- Joins a 30 mm fuse tube to the folding toggle it stands on, outdoors in salt fog. 50,000 a year.
- Datum: centre of the tube's mouth; x up the tube, z toward the insulator.
- Knee: a 7 mm pin at x 11, z 34, between toggle ears 26 mm apart. The toggle's other pivot is at x -12.5, z 66.4.
- Stops: armed, the toggle's floor, 7.9 mm from the line of pivots on the insulator side. After 45 degrees of folding, a bevel passing 7 mm from the pin's centre.
- Two torsion springs, 12.2 mm bore and 8.9 mm long, sit round the knee, fold it with 550 N·mm each and hook one leg on this part.
- Latch: a sprung lever, pivoted at x -1.4, z 46, rests on the tube's mouth. Its 9.6 mm wide window holds this part at x -5.1, z 32.9. The latch load should urge it open only gently, as a fuse tail limited to 44 N restrains it.

This part is a tube socket, a hinge, two stops and a latch. Folded sheet would need several pieces for that, so I cast it in brass, which does not rust at the knee, and machine the bores and threads.

The barrel is 27 mm long and starts 5 mm above the mouth, leaving the end free for the lever. Its 30.25 mm bore takes epoxy, and four M3 screws sit in raised bosses.

An 8 mm lug reaches to the knee. Hubs 11 mm across carry the springs and fill 25.4 mm of the 26 mm between the ears, so the pin is sheared rather than bent. A heel on the lug lands on the toggle's floor, and the lug's flank meets the bevel.

A horn catches the window with 0.8 mm to spare each side. The springs load it with 1100 / 12.8 = 86 N. Its face slopes so that this force passes only 4.1 mm from the lever's pivot: 86 x 4.1 = 350 N·mm, a gentle push toward open.

CAD program (CadQuery, mm):

```python
"""Lower ferrule. Origin on the tube's axis, 5 mm above its mouth; x up the tube, z away from the insulator."""

from math import cos, radians, sin
import cadquery as cq

TUBE_TILT = 3
FERRULE_D, BEAD_D, SOCKET_D, BLEND_R = 34, 36, 30.25, 2
LOWER_AT = 5
LOWER_L = 27
LOWER_SCREWS = [(along, turn) for along in (6.5, 19) for turn in (90, 270)]
KNEE_AT, LUG_R, LUG_T, LUG_LEAN = (11, -34), 7, 8, 15
TOGGLE_L = 40
TOGGLE_ANGLE = 57
EAR_GAP = 26
FLIPPER_PIN = (23, 3)
PIN_BORE = 7.2
FLIPPER_BACK = 6.5
FLIPPER_ANGLE = 23.2
KNEE_WIRE_D = 1.8
KNEE_COIL_R = 7
HUB_D = 11
HUB_L = EAR_GAP - 0.6
LATCH_AT = 12
LATCH_RAMP = 46
FLOOR = -KNEE_COIL_R - KNEE_WIRE_D / 2  # of the toggle's channel


def polar(start, length, angle):
    return start[0] + length * cos(radians(angle)), start[1] + length * sin(radians(angle))


def screw_seats(screws):
    return [
        cq.Location((along, 0, 0), (1, 0, 0), turn) * cq.Location((0, 0, BEAD_D / 2))
        for along, turn in screws
    ]


def ferrule_body(length, screws):
    """A solid barrel along x with a low boss under each screw."""
    body = cq.Workplane("YZ").circle(FERRULE_D / 2).extrude(length)
    boss = cq.Solid.makeCone(5.5, 3, 2.5, pnt=cq.Vector(0, 0, -2.5))
    for seat in screw_seats(screws):
        body = body.union(cq.Workplane(obj=boss.moved(seat)))
    return body


def bead(at):
    return cq.Workplane("YZ", origin=(at, 0, 0)).circle(BEAD_D / 2).extrude(3).edges("%CIRCLE").fillet(0.8)


def lower_ferrule_casting():
    knee = (KNEE_AT[0] - LOWER_AT, KNEE_AT[1])
    side = cq.Plane.XZ(origin=(0, LUG_T / 2, 0))

    lug = (
        cq.Workplane(side)
        .moveTo(*polar(knee, 12, 90 - LUG_LEAN))
        .slot2D(24 + 2 * LUG_R, 2 * LUG_R, 90 - LUG_LEAN)
        .extrude(LUG_T)
    )
    web = cq.Workplane(side).polyline([(12, -28), (23, -15), (12, -15)]).close().extrude(LUG_T)

    # heel that stops the knee
    toggle = side.location * cq.Location((*knee, 0), (0, 0, 1), TOGGLE_ANGLE - TUBE_TILT)
    heel_outline = (
        cq.Sketch()
        .polygon([(0, 0), (-3, 4), (-9, -2), (-9, FLOOR), (-4, FLOOR), (0, 0)])
        .vertices(cq.selectors.NearestToPointSelector((-9, -2, 0)))
        .fillet(3)
        .reset()
        .vertices("<Y")
        .fillet(1)
        .reset()
    )
    heel = cq.Workplane(cq.Plane(toggle)).placeSketch(heel_outline).extrude(LUG_T)

    # horn that the flipper latches
    flipper = toggle * cq.Location(
        (FLIPPER_PIN[0] - TOGGLE_L, FLIPPER_PIN[1], 0), (0, 0, 1), FLIPPER_ANGLE
    )
    low, top = (polar((LATCH_AT - 0.05, FLIPPER_BACK), s, 90 + LATCH_RAMP) for s in (-3, 3.7))
    horn_outline = (
        cq.Sketch()
        .polygon([(9, -7), (19, -7), low, top, (6.5, top[1]), (9, -7)])
        .vertices(cq.selectors.NearestToPointSelector((*low, 0)))
        .fillet(3)
        .reset()
        .vertices(">Y")
        .fillet(1)
        .reset()
    )
    horn = cq.Workplane(cq.Plane(flipper)).placeSketch(horn_outline).extrude(LUG_T)

    # blend the lug into the barrel
    root = cq.selectors.BoxSelector(
        (0, -LUG_T / 2 - 1, -FERRULE_D / 2 - 0.1),
        (LOWER_L - 3, LUG_T / 2 + 1, -FERRULE_D / 2 + 0.6),
    )
    casting = (
        ferrule_body(LOWER_L, LOWER_SCREWS)
        .union(bead(LOWER_L - 3))
        .union(lug.union(web).union(heel).union(horn))
        .edges(root)
        .fillet(BLEND_R)
    )

    # hubs carry the springs and keep the rivet in shear
    hubs = (
        cq.Workplane("XZ", origin=(knee[0], 0, knee[1]))
        .circle(HUB_D / 2)
        .extrude(HUB_L / 2, both=True)
    )
    return casting.union(hubs)


part = lower_ferrule_casting()
part = part.cut(cq.Workplane("YZ").circle(SOCKET_D / 2).extrude(LOWER_L))
for seat in screw_seats(LOWER_SCREWS):
    part = part.cut(cq.Workplane(cq.Plane(seat)).circle(3 / 2).extrude(-4))
part = part.cut(
    cq.Workplane("XZ", origin=(KNEE_AT[0] - LOWER_AT, 0, KNEE_AT[1]))
    .circle(PIN_BORE / 2)
    .extrude(HUB_L, both=True)
)

result = part
```
